Floor and rear wall of a laboratory pump's housing, carrying its electrics. Datum: mid-width, wall's outer face, underside; x right, y forward, z up.
- Side walls are 273 mm apart; the front shell ends at y 245.
- M4 screws into housing lugs: x ±127.5, y 51 and 206.
- Circuit board on M3 supports: y 8.8 at x −105, −53, 8, 55; y 75.8 at x −80, 30.
- Power supply, M3 from below: x 42 and 104, y 119 and 193.
- Sockets, lower edges z 8.9: 41 × 14 at x −79, 33 × 14 at −31, 14 × 13 at −5, 15 × 15 at 22 and 40.
- Mains inlet body 27.1 × 47.1 at x 100, z 31; M3 screws 40 apart.
- The cover laps the wall above z 59; M3 at x ±70, z 66.
- Four M4 rubber feet carry 6 kg.
- Up to 50 W of heat; earth-conducting joints.
- 1,000 a year.

Everything mounts on two faces at right angles, so a single bend is enough. I laser-cut the blank from 1.2 mm DC01, and all holes and openings come in the same cut. The tray is 272.2 mm wide and so has 0.4 mm of clearance at each side wall.

Sheet this thin holds no useful thread. Holes of 5.4 mm at the feet and 4.2 mm at board, inlet and lip take clinch nuts or standoffs. The lug holes are 5.5 mm for M4, because the lugs are welded and their positions vary. The feet sit near the corners, on the same lines as the lugs.

For cooling, ten slots of 40 × 3 mm in the floor let air in, and fourteen of 20 × 3 mm in the wall let it out. The wall slots end 5 mm below the cover's lip, so it does not block them. Zinc plating of 8 µm protects the steel and still conducts at the earth joints, which paint would not.

CAD program (FreeCAD, mm):

```python
"""Base.

Seen from the front, x runs right, y to the rear (the brief's runs forward) and z up.
The brief's datum lies at x 0, y 65.8, z 10.
"""

import math

import FreeCAD as App
import Part
from FreeCAD import Vector

SHEET = 1.2
HALF_W = 136.5
BOTTOM = 10
BACK_Y = 67
CHIN_Y = -180
WALL_Z = 83
LIP_SCREWS = [(-70, 76), (70, 76)]
FEET = [(x, y) for x in (-127.5, 127.5) for y in (-163, 51)]
LUG_X = 9
LUGS = [(s * (HALF_W - LUG_X), y) for s in (-1, 1) for y in (-140, 15)]
BASE_GAP = 0.4
FLOOR = BOTTOM + SHEET
WALL_Y = BACK_Y - SHEET
BASE_SKIN = [(CHIN_Y + 2, FLOOR), (WALL_Y - SHEET, FLOOR), (WALL_Y - SHEET, WALL_Z)]
BOARD, PCB_T, BOARD_X, STANDOFF_H = (170, 80), 1.6, -25, 8
BOARD_Y, BOARD_Z = WALL_Y - SHEET - 0.6 - BOARD[1] / 2, BOTTOM + STANDOFF_H
BOARD_HOLES = [(-80, 33), (-28, 33), (33, 33), (80, 33), (-55, -34), (55, -34)]
STANDOFFS = [(BOARD_X + x, BOARD_Y + y) for x, y in BOARD_HOLES]
PORTS = {"I/O": (-54, 41, 14), "RS-232": (-6, 33, 14), "USB": (20, 14, 13), "RS-485 in": (47, 15, 15), "RS-485 out": (65, 15, 15)}
SUPPLY_X = 73
SUPPLY_Y = -90
SUPPLY_HOLES = [(x, y) for x in (-31, 31) for y in (-37, 37)]
INLET_X, INLET_Z, INLET_CUT, INLET_SCREWS = 100, 41, (27.5, 47.5, 2), (-20, 20)  # IEC 60320 C14
WALL_NUTS = LIP_SCREWS + [(INLET_X + x, INLET_Z) for x in INLET_SCREWS]
VENT_W, VENT_PITCH = 3, 10
CLEAR = {2.5: 2.9, 3: 3.4, 4: 4.5, 6: 6.6}
CLINCH_HOLE = {3: 4.2, 4: 5.4}


def folded(skin, radius, thickness, x):
    """Section at x of a sheet bent up once; the metal lies to the right of its skin."""
    (y0, z0), (y1, _), (_, z1) = skin
    yc, zc = y1 - radius, z0 + radius  # bend axis
    outer = radius + thickness
    m = math.sqrt(0.5)

    def line(a, b):
        return Part.LineSegment(Vector(x, *a), Vector(x, *b)).toShape()

    def bend(r):
        return Part.Arc(Vector(x, yc, zc - r), Vector(x, yc + r * m, zc - r * m), Vector(x, yc + r, zc)).toShape()

    return Part.Face(Part.Wire([
        line((y0, z0), (yc, z0)),
        bend(radius),
        line((y1, zc), (y1, z1)),
        line((y1, z1), (y1 + thickness, z1)),
        line((y1 + thickness, z1), (y1 + thickness, zc)),
        bend(outer),
        line((yc, z0 - thickness), (y0, z0 - thickness)),
        line((y0, z0 - thickness), (y0, z0)),
    ]))


def round_hole(x, y, diameter):
    return Part.makeCylinder(diameter / 2, SHEET, Vector(x, y, 0))


def rounded_hole(x, y, width, height, radius):
    box = Part.makeBox(width, height, SHEET, Vector(x - width / 2, y - height / 2, 0))
    return box.makeFillet(radius, [e for e in box.Edges if e.BoundBox.ZLength > SHEET / 2])


def slot(x, y, length, width):
    """Slot along y, length over its round ends."""
    r = width / 2
    s = length / 2 - r
    a, b = Vector(x + r, y - s, 0), Vector(x + r, y + s, 0)
    c, d = Vector(x - r, y + s, 0), Vector(x - r, y - s, 0)
    outline = Part.Wire([
        Part.LineSegment(a, b).toShape(),
        Part.Arc(b, Vector(x, y + length / 2, 0), c).toShape(),
        Part.LineSegment(c, d).toShape(),
        Part.Arc(d, Vector(x, y - length / 2, 0), a).toShape(),
    ])
    return Part.Face(outline).extrude(Vector(0, 0, SHEET))


def floor_holes():
    holes = [round_hole(x, y, CLINCH_HOLE[4]) for x, y in FEET]
    holes += [round_hole(x, y, 5.5) for x, y in LUGS]  # wide, for the welded lugs
    holes += [round_hole(x, y, CLINCH_HOLE[3]) for x, y in STANDOFFS]
    holes += [round_hole(SUPPLY_X + x, SUPPLY_Y + y, CLEAR[3]) for x, y in SUPPLY_HOLES]
    holes += [slot(BOARD_X + (i - 4.5) * VENT_PITCH, SUPPLY_Y, 40, VENT_W) for i in range(10)]  # air inlets
    return Part.makeCompound(holes)


def wall_holes():
    holes = [rounded_hole(INLET_X, INLET_Z, *INLET_CUT)]
    holes += [round_hole(x, z, CLINCH_HOLE[3]) for x, z in WALL_NUTS]
    for x, width, height in PORTS.values():
        holes.append(rounded_hole(BOARD_X + x, BOARD_Z + PCB_T - 0.7 + height / 2, width, height, 1))
    holes += [slot(BOARD_X + (i - 6.5) * VENT_PITCH, 54, 20, VENT_W) for i in range(14)]  # air outlets
    return Part.makeCompound(holes)


half = HALF_W - BASE_GAP
base = folded(BASE_SKIN, SHEET, SHEET, -half).extrude(Vector(2 * half, 0, 0))
base = base.cut(floor_holes().translated(Vector(0, 0, BOTTOM)))
# stand the wall's holes up, running inwards from its outer face
upright = App.Placement(Vector(0, WALL_Y, 0), App.Rotation(Vector(1, 0, 0), 90))
base = base.cut(wall_holes().transformed(upright.toMatrix()))

result = base
Part.show(result)
```
